This part closes the tail of a robotic mower, takes its knocks, and gives the owner a place to lift it. Sizes are behind the drive axle, from the centreline, and above ground.

The chassis floor is 95 up and ends 361 behind. It has four pilot holes for 4.2 mm screws from below, at 322 and 346 behind, ±46. The shell's tail wall is 408 behind at 127 up and leans forward by 2.5° as it rises. Over the hand's place its lower edge is 116 up, for 72 to each side. Side panels cover the shell's flanks ahead of this part; their rear edges reach 332 behind at 86 up, 352 at 140 up and 360 at 165 up. Two caster wheels swing under the tail, each within 55 of a point 312 behind and ±115, up to 70 high.

An owner who jerks the mower up by its tail puts 310 N on the rear edge. Stay within 460 behind and 200 to each side. It lies in the sun all summer. One per mower, 30,000 a year.

Lifting decides the structure; the rest is a skin. Both are one ASA moulding, since ASA keeps its colour and toughness in sunlight. The skin is 2.8 mm thick and passes outside the casters' swing.

A 3 mm shelf lies flat under the chassis floor, takes the four screws, and runs back into the rear wall. Above it is the hand's recess, 106 mm wide at its floor and open to the rear. Fingers in it pull up on the shell's edge, 21 mm above the shelf, so the shell must bear the 310 N there too. They load the shelf when they reach under the bumper, with the thumb in the recess. Alone, the shelf would bend, because it hangs out 64 mm from the chassis' end to its rear edge. Four ribs, 16 mm deep, at 38 and 53 mm each side of the middle, make a beam of it: 310 x 64 / 780 = 25 MPa, about half of what ASA bears. The recess's side walls stiffen it further. The ribs end 76 mm up, above the caster wheels.

The mould opens to the rear. One slide forms the recess, and another the ribs and the lower edge.

CAD program (FreeCAD, mm):

```python
"""Rear bumper."""

import math
import FreeCAD as App
import Part
from FreeCAD import Vector

WALL = 2.8  # the skin
SEAM = 0.3
SEAT = 3  # plastic under a screw's head
COVE = 1.5
RIB_COVE = 0.8
CLEAR = {4.2: 4.8, 3.5: 4.0, 2.9: 3.4}
CREASE_Z, SHELL_DRAFT = 127, 2.5
SHELL_PLAN = [(-189, 0, 380), (-174, 79, 10), (-157, 120, 300), (-117, 185, 9), (-50, 169.3, 100), (386, 159, 24), (422, 0, 560)]
TAIL_PLAN = [(280, 0, 0), (280, 182, 0), (403, 178, 32), (433, 0, 500)]
TAIL_BANDS = ((46, 0), (68, 0), (75, 5), (108, 6), (117, 2.5), (175, 5))  # z, set back by
TAIL_TOP = [(0, 20, 0), (215, 20, 0), (215, 141, 0), (123, 126, 60), (76, 120, 6), (55, 93.5, 6), (0, 93.5, 0)]
TAIL_RISE, TAIL_BOTTOM, SHELF_FLAT = 0.35, 53, 400
TAIL_SCREWS = [(x, y) for x in (322, 346) for y in (-46, 46)]
GRIP_FRONT, GRIP_HALF, GRIP_TOP = 363, (53, 66), 114  # the grip's recess: half widths at its floor and top
TAIL_RIBS_Y, TAIL_RIB_DEPTH = (38, 53), 16
REAR_FLOOR = 95
UPRIGHT = App.Placement()
# (u, v, w) = (y, z, x) and (x, z, -y)
ALONG_X = App.Placement(Vector(0, 0, 0), App.Rotation(Vector(1, 1, 1), 120))
LEFTWARD = App.Placement(Vector(0, 0, 0), App.Rotation(Vector(1, 0, 0), 90))
BOTH = (-1, 1)


def tan(degrees):
    return math.tan(math.radians(degrees))


def whole(half, axis=1):
    """An outline from its half; that coordinate changes its sign. Sharp corners on the middle line fall away."""
    other = [tuple(-v if k == axis else v for k, v in enumerate(c)) for c in half[::-1] if c[axis]]
    return [c for c in half if c[axis] or c[2]] + other


def oblong(u0, u1, v0, v1, radius=0.0):
    return [(u0, v0, radius), (u1, v0, radius), (u1, v1, radius), (u0, v1, radius)]


def outline(corners, inset=0.0, w=0.0, at=UPRIGHT):
    """A closed wire of lines and arcs at height w, set in by inset."""
    spots = [Vector(c[0], c[1], w) for c in corners]
    hand = math.copysign(1, sum(a.x * b.y - a.y * b.x for a, b in zip(spots, spots[1:] + spots[:1])))
    ends = []
    for k, spot in enumerate(spots):
        come = (spot - spots[k - 1]).normalize()
        go = (spots[(k + 1) % len(spots)] - spot).normalize()
        turn = math.atan2(come.cross(go).z, come.dot(go))
        left = Vector(-come.y - go.y, come.x + go.x, 0).normalize()
        tip = spot + left * (hand * inset / math.cos(turn / 2))
        radius = max(corners[k][2] - hand * math.copysign(1, turn) * inset, 0.3) if corners[k][2] else 0
        reach = radius * abs(math.tan(turn / 2))
        middle = tip + left * math.copysign(radius / math.cos(turn / 2) - radius, turn)
        ends.append((at.multVec(tip - come * reach), at.multVec(middle), at.multVec(tip + go * reach), radius))
    edges = []
    for k, (start, middle, end, radius) in enumerate(ends):
        if radius:
            edges.append(Part.Arc(start, middle, end).toShape())
        edges.append(Part.LineSegment(end, ends[(k + 1) % len(ends)][0]).toShape())
    return Part.Wire(edges)


def stack(corners, levels, at=UPRIGHT):
    """A solid through one outline at levels (w, inset)."""
    return Part.makeLoft([outline(corners, inset, w, at) for w, inset in levels], True, True)


def pad(corners, root, tip, draft=1.0, inset=0.0, at=UPRIGHT):
    """An outline drawn from its root to its tip, narrowing by the draft."""
    if not draft:
        return Part.Face(outline(corners, inset, root, at)).extrude(at.Rotation.multVec(Vector(0, 0, tip - root)))
    return stack(corners, [(root, inset), (tip, inset + abs(tip - root) * tan(draft))], at)


def one(shape):
    """The merged solid of a boolean's result."""
    solids = shape.removeSplitter().Solids
    return solids[0] if len(solids) == 1 else Part.Compound(solids)


def middle_of(edge):
    return edge.valueAt(edge.getParameterByLength(edge.Length / 2))


def inside_corners(shape):
    """The edges at which two faces meet in a sharp inside corner."""
    found = []
    for edge in shape.Edges:
        faces = shape.ancestorsOfType(edge, Part.Face)
        if len(faces) != 2:
            continue
        spot = middle_of(edge)
        first, second = [face.normalAt(*face.Surface.parameter(spot)) for face in faces]
        # only at an inside corner is there material behind one face and in front of the other
        if first.cross(second).Length > 0.5 and shape.isInside(spot + (first - second) * 0.01, 1e-6, False):
            found.append(edge)
    return found


def shell_walls(w):
    return stack(whole(SHELL_PLAN), [(z, w + (z - CREASE_Z) * tan(SHELL_DRAFT)) for z in (20, 270)])


def tail_top(w):
    """All that lies under the rear bumper's upper face, w below it."""
    sections = []
    for x in (270, 440):
        corners = [(y, z + (422 - x) * TAIL_RISE * (z > 50), r) for y, z, r in whole(TAIL_TOP, 0)]
        sections.append(outline(corners, w, x, ALONG_X))
    return Part.makeLoft(sections, True, True)


def tail_skin(w):
    plan = whole([(x - w * 2 * (x == TAIL_PLAN[0][0]), y, r) for x, y, r in TAIL_PLAN])
    bands = stack(plan, [(z, back + w * 1.1) for z, back in TAIL_BANDS])
    middle = pad(whole([(0, 62, 0), (66, 62, 0), (104, 135, 0), (0, 135, 0)], 0), 428, 403 - 2 * w, -50, w * 1.5, ALONG_X)
    middle = one(middle.common(stack(plan, [(40, 0.3 + w), (175, 2.5 + w)])))
    return one(one(bands.fuse(middle)).common(tail_top(w)))


def tail_rim():
    """What lies ahead of the rear bumper's rim, which follows the side panels."""
    return pad([(290, 20, 0), (301, 56, 0), (327, 72, 30), (354, 140, 300), (373, 200, 0), (373, 260, 0), (200, 260, 0), (200, 20, 0)], -250, 250, 0, at=LEFTWARD)


def tail_floor():
    return pad([(200, TAIL_BOTTOM - 3, 0), (460, TAIL_BOTTOM + 1, 0), (460, 0, 0), (200, 0, 0)], -250, 250, 0, at=LEFTWARD)


def tail_shelf():
    """The floor of the grip, by which the bumper is screwed under the chassis floor; it thickens into the wall."""
    x, low = TAIL_SCREWS[0][0] - 8, REAR_FLOOR - SEAT
    side = [(x - 5, low, 0), (SHELF_FLAT, low, 0), (428, low - 0.45, 0), (428, REAR_FLOOR, 0), (x - 5, REAR_FLOOR, 0)]
    plan = whole([(x, 0, 0), (x, 54, 4), (427, 57, 0), (427, 0, 0)])
    shelf = one(pad(side, -60, 60, 0, at=LEFTWARD).common(pad(plan, 80, 110, 0)))
    shelf = one(shelf.fuse(tail_ribs()))
    shelf = shelf.makeFillet(RIB_COVE, [edge for edge in inside_corners(shelf) if abs(middle_of(edge).y) < TAIL_RIBS_Y[1] - 0.5])
    room = one(tail_skin(WALL / 2).fuse(Part.makeBox(105, 140, 40, Vector(300, -70, 70))))
    return one(shelf.common(room))


def grip_recess(w, lean=0.4):
    """The hand's room over the shelf, grown by w; lean is the draft of its front wall."""
    rows = ((REAR_FLOOR - w / 2, GRIP_HALF[0] + w * 0.87, 0), (GRIP_TOP, GRIP_HALF[1] + w * 1.2, lean))
    return Part.makeLoft([outline(oblong(GRIP_FRONT + WALL + 0.4 - w - shift, 440, -half, half), w=z) for z, half, shift in rows], True, True)


def tail_ribs():
    """With the grip's cheeks they make a beam of the shelf, for a lift by the bumper."""
    x, top, low = TAIL_SCREWS[0][0] - 6, REAR_FLOOR - 1, REAR_FLOOR - SEAT - TAIL_RIB_DEPTH
    side = pad([(x, top, 0), (x + 0.3, top - 7, 0), (x + 26, low, 10), (427, low, 0), (427, top, 0)], -60, 60, 0, at=LEFTWARD)
    plan = whole([(300, 1.15, 0), (SHELF_FLAT, 1.15, 0), (440, 1.55, 0)])
    rib = pad(plan, top, low - 1, 0.6)
    return [one(rib.translated(Vector(0, s * y, 0)).common(side)) for y in TAIL_RIBS_Y for s in BOTH]


def make_rear_bumper():
    bumper = one(tail_skin(0).cut(tail_skin(WALL)))
    bumper = one(bumper.cut([tail_rim(), tail_floor(), shell_walls(-SEAM)]))
    bumper = one(bumper.fuse(tail_shelf()))
    room = one(tail_skin(WALL / 2).fuse(shell_walls(-1)))
    bumper = one(bumper.fuse(one(grip_recess(WALL, -0.4).common(room))))
    recess = grip_recess(0)
    bumper = one(bumper.cut(recess))

    # the corners within the recess, and the one between the shelf and the front of the recess's wall
    coves = []
    for edge in inside_corners(bumper):
        spot = middle_of(edge)
        within = spot.z > REAR_FLOOR - 0.01 and abs(spot.y) < GRIP_HALF[1] - 0.1 and recess.distToShape(Part.Vertex(spot))[0] < 0.01
        if within or spot.distanceToPoint(Vector(GRIP_FRONT, 0, REAR_FLOOR)) < 1:
            coves.append(edge)
    bumper = bumper.makeFillet(COVE, coves)

    holes = [Part.makeCylinder(CLEAR[4.2] / 2, REAR_FLOOR + 2 - 60, Vector(x, y, 60)) for x, y in TAIL_SCREWS]
    return one(bumper.cut(holes))


result = make_rear_bumper()
Part.show(result)
```
